- Core of a brush roller on a pool robot, turning at 52 rpm in pool water. Each robot has four: 80,000 a year.
- Datum: x along the axle from the robot's middle plane.
- Inner end: it runs on a fixed acetal cup, 55.7 mm across at x = 4.7, tapering 0.6° a side to x = 36. It stands on a fixed plate with its face at x = 4.7, which the tube's end must clear. The cup swells in water, and mouldings this wide scatter by about 0.36 mm.
- Outer end: a driven hub with its flange at x = 158. Its plug is 56.04 mm across there and tapers 0.8° a side back to x = 136. Two opposite keys, 11.85 mm wide and 6 mm long, stand beside the flange.
- In between, some rollers hold a fixed motor can: 54.4 mm across up to x = 45.4, counting its screw heads, then 43 mm.
- A brush sleeve of 50 Shore A rubber, 58.5 mm inside when free, 2.5 mm thick and about 152 mm long, is stretched over the tube.
- If the brush jams, 2.9 N m.

The bore has three jobs along its length. At the outer end it repeats the hub's 0.8° taper, so the plug can bear along its length. In a plain bore of 56 mm it doesn't surely press tight: it is only 0.04 mm larger than such a bore, both scatter by 0.36 mm, and the flange stops the taper from taking that up. At worst the hub is then 0.32 mm loose. So this seat is 56.4 mm across at the flange and has six pointed crush ribs, 0.4 mm high, which bite by 0.04 to 0.4 mm a side. They stand clear of the notches for the keys. At the inner end it is a bearing, 56.3 mm across at the mouth. That gives 0.6 mm of play on the cup, to absorb the moulding scatter and the swelling. Between them it narrows to about 54.6 mm at x = 82, or 53.5 mm across the crush ribs, where the can is only 43 mm across. Round the can's wide end it is still 55.5 mm, which clears it by 0.5 mm a side while the tube is centred. Resting on the cup, the tube moves over by half its play, 0.3 mm, and about 0.2 mm is left on that side.

This shape suits injection moulding: two tapered cores enter from the ends and meet in the middle, where the wall is thickest at 2.7 mm between the ribs. The crush ribs run on to that joint at the same taper, because the outer core couldn't draw out past ribs that ended with the seat.

Two notches, 12 mm wide and 6 mm long, take the hub's keys. A jammed brush puts 2.9/(2 × 0.029) = 50 N on each, about 5 MPa on the notch's side. The outside is 60 mm, which stretches the sleeve by 2.5%. At 2.5 MPa for this rubber, that presses it on with 2.5 × 0.025 × 2.5/30 = 0.005 MPa, or about 150 N in all. With a wet friction of 0.3 to 0.5 it holds 1.4 to 2.3 N m, so in a jam the sleeve slips on a plain tube. Four ribs along the outside, 1.5 mm wide, 1 mm high and a quarter turn apart, therefore turn it. Each takes 2.9/(4 × 0.0305) = 24 N, or 0.16 MPa on the rubber along its 145 mm. Two stand in line with the keys and two midway between, so a mould split along the tube releases them all. The sleeve's designer is asked for four grooves to match, 1.5 mm wide and 1 mm deep, from end to end; they leave 1.5 mm of its wall. ABS is stiff enough and shrinks little, which helps both fits.

The part in CadQuery (millimetres):

```python
"""Roller tube, built about z: z here is the brief's x, the distance from the robot's middle plane."""

import math
import cadquery as cq

DRAFT = 1.0
FINE_DRAFT = 0.6  # bores, bosses and running faces
SEAT_COVE = 0.8
FLANGE_IN = 158
TUBE_IN, TUBE_R, TUBE_BORE_R, TUBE_MOUTH_D = 5.2, 30, 28.2, 56.3  # the mouth runs on the centre support's cup
CUP_X, CUP_DRAFT = 136, 0.8  # the hub's cup is pressed into the tube on this taper
TUBE_KEYS, KEY_WIDTH, KEY_LENGTH = 2, 12, 6
CRUSH_RIBS, CRUSH_RIB_H = 6, 0.4  # on the hub's seat, to take up the scatter of both mouldings
SLEEVE_RIBS, SLEEVE_RIB = 4, (1.5, 1)  # width and height; the brush sleeve needs grooves to match
SUPPORT_CUP_END = 36


def lean(length, angle=FINE_DRAFT):
    """How far a drafted face moves in over this length."""
    return length * math.tan(math.radians(angle))


def seat(x):
    return (TUBE_BORE_R - lean(FLANGE_IN - x, CUP_DRAFT), x)


middle, mouth = (TUBE_IN + FLANGE_IN) / 2, TUBE_MOUTH_D / 2
tube = (
    cq.Workplane("XZ")
    .polyline([
        (mouth + 0.5, TUBE_IN),
        (TUBE_R - 0.4, TUBE_IN),
        (TUBE_R, TUBE_IN + 0.4),
        (TUBE_R, FLANGE_IN),
        (TUBE_BORE_R + SEAT_COVE, FLANGE_IN),
        seat(FLANGE_IN - SEAT_COVE),
        seat(CUP_X),
        (seat(CUP_X)[0] - lean(CUP_X - middle), middle),
        (mouth - lean(SUPPORT_CUP_END - TUBE_IN - 0.5), SUPPORT_CUP_END),
        (mouth, TUBE_IN + 0.5),
    ])
    .close()
    .revolve(360, (0, 0, 0), (0, 1, 0))
)

# crush ribs: square bars with one edge inward, parallel to the seat; they end where the cores meet, so that the outer core draws out
crush_end = FLANGE_IN - 1
bar_diagonal = 2 * (CRUSH_RIB_H + 0.1 + lean(crush_end - middle, CUP_DRAFT))
crush_ribs = (
    cq.Workplane("XY", origin=(0, 0, middle))
    .polarArray(seat(crush_end)[0] + 0.1, 180 / CRUSH_RIBS, 360, CRUSH_RIBS)
    .polygon(4, bar_diagonal)
    .extrude(crush_end - middle, taper=CUP_DRAFT / math.sqrt(2))
)
tube = tube.union(crush_ribs)

# ribs that turn the sleeve; they end short of the notches for the keys
rib_start, rib_end = TUBE_IN + 1, FLANGE_IN - KEY_LENGTH - 1
sleeve_rib = (
    cq.Workplane("YZ", origin=(TUBE_R - 1, 0, (rib_start + rib_end) / 2))
    .rect(SLEEVE_RIB[0], rib_end - rib_start)
    .extrude(SLEEVE_RIB[1] + 1, taper=DRAFT)
)
for k in range(SLEEVE_RIBS):
    tube = tube.union(sleeve_rib.rotate((0, 0, 0), (0, 0, 1), 360 * k / SLEEVE_RIBS))

# notches for the keys
key_r0, key_r1 = TUBE_BORE_R - 2, TUBE_R + 1
key = (
    cq.Workplane("XY", origin=((key_r0 + key_r1) / 2, 0, FLANGE_IN))
    .rect(key_r1 - key_r0, KEY_WIDTH)
    .extrude(-KEY_LENGTH, taper=DRAFT)
)
for k in range(TUBE_KEYS):
    tube = tube.cut(key.rotate((0, 0, 0), (0, 0, 1), 360 * k / TUBE_KEYS))

result = tube
```
